- Turns a picker's gripper arm through 90°: an air cylinder moves the rack, and the rack turns a pinion.
- Pinion: module 1.5, 36 teeth, 20°, face 21 mm. Its axis crosses 36.5 mm from the rack's own.
- Guide: a greased bronze sleeve with a 25 mm bore, open towards the pinion.
- Cylinder rod: M8 male thread, 12 mm long, on the rack's axis.
- Far end: strikes a shock absorber that takes 23 J over 12 mm, so about 1.9 kN. Some 1.2 kN of this comes through the teeth.
- Cylinder force: 754 N at most.
- Up to a million swings out and back a year.
- Two per picker, 600 a year.

A round rack guides itself in a plain bore, and the meshing teeth keep it from turning. It is turned from 42CrMo4, then a flat is milled and the teeth are cut. The teeth are induction hardened, and the round is ground last to 24.92 mm, so that heat can't spoil its fit. That leaves 0.08 mm of play in the sleeve.

The pinion's pitch radius is 27 mm, so the rack's pitch line lies 9.5 mm off its axis and the tooth tips at 11. A quarter turn moves it 42.4 mm, which is nine pitches. Three more at each end keep the mesh away from the ends: 15 pitches, 70.7 mm.

At the pitch line the teeth are 16 mm wide. 1.2 kN / (16 x 1.5 x 0.48) gives about 100 MPa of bending, modest for this steel.

The top has an M8 thread, 14 deep, for the rod. The bottom is a plain face for the shock absorber.

The part in OpenSCAD (millimetres):

```openscad
// Rack.

$fn = 96;
eps = 0.01;

MODULE = 1.5;
TEETH = 36;
PITCH = PI * MODULE;
PINION_R = MODULE * TEETH / 2;
RACK_Y = 36.5;
RACK_D = 25;
RACK_PLAY = 0.08;
RACK_L = 15 * PITCH;

r = (RACK_D - RACK_PLAY) / 2;
line = RACK_Y - PINION_R;
flank = tan(20);

// A blind thread down from z = 0, drilled three pitches deeper.
module tapped(m, pitch, depth) {
    translate([0, 0, -depth])
        cylinder(d = m, h = depth + eps);
    translate([0, 0, -depth - 3 * pitch])
        cylinder(d = m - pitch, h = depth + 3 * pitch + eps);
}

// The gap between two teeth, in x and z, centred on the pitch line.
module gap() {
    deep = 1.25 * MODULE;
    high = 2 * MODULE;
    polygon([
        [-deep, deep * flank - PITCH / 4],
        [high, -high * flank - PITCH / 4],
        [high, high * flank + PITCH / 4],
        [-deep, PITCH / 4 - deep * flank]
    ]);
}

module rack() {
    difference() {
        rotate_extrude()
            polygon([
                [0, 0], [r - 0.6, 0], [r, -0.6],
                [r, 0.6 - RACK_L], [r - 0.6, -RACK_L], [0, -RACK_L]
            ]);

        translate([line + MODULE, -r, -RACK_L - eps])
            cube([r - line - MODULE + eps, 2 * r, RACK_L + 2 * eps]);

        for (k = [0 : round(RACK_L / PITCH)])
            translate([line, r, -PITCH * k])
                rotate([90, 0, 0])
                    linear_extrude(2 * r)
                        gap();

        tapped(8, 1.25, 14);
    }
}

rack();
```
